- One idling roller of a movable floor that carries loose cartons under a robot's gripper.
- Plain bushes are pressed into both ends. Each is 32 mm outside and 16 deep, with a 35 mm collar; the collars' inner faces are 1,114 mm apart.
- A 12.7 mm axle passes through. It can bow up to 5 mm off the middle and mustn't touch.
- Rollers follow each other at 50.8 mm. Cartons step down by the roller's diameter when the floor is drawn away, so 45 mm is the most.
- Load: up to 70 N, spread over the middle 1,000 mm.
- The floor's mass comes off the robot's payload.
- 1,500 a year; dry and dusty.

Low mass and a small step pull the same way: a thin tube of small diameter. Drawn aluminium tube, 35 x 1.5 mm in 6061-T6, fits the bushes' 32 mm as it comes, so sawing to 1,114 mm is the only shaping.

- Sag: 5 × 70 × 1,098³ / (384 × 69,000 × 22,200) = 0.8 mm, which cartons don't notice. The stress is about 8 MPa.
- Inside, (32 − 12.7) / 2 = 9.6 mm are free round the axle, enough for its 5 mm bow.
- Each tube weighs 0.48 kg. In steel it would be 1.4 kg, and the 25 rollers of one floor would take 23 kg more from the payload.
- The step for the cartons is 35 mm, and neighbours stand 15.8 mm apart.

Anodising keeps grey rub-off from the cartons.

CAD program (OpenSCAD, mm):

```openscad
// Roller.

$fn = 96;

eps = 0.01;

ROLLER = [35, 1.5, 1114]; // diameter, wall, length

module rod(radius, z0, z1, bore = 0) {
    translate([0, 0, z0])
        difference() {
            cylinder(r = radius, h = z1 - z0);
            if (bore > 0)
                translate([0, 0, -eps])
                    cylinder(r = bore, h = z1 - z0 + 2 * eps);
        }
}

rod(ROLLER[0] / 2, -ROLLER[2] / 2, ROLLER[2] / 2, bore = ROLLER[0] / 2 - ROLLER[1]);
```
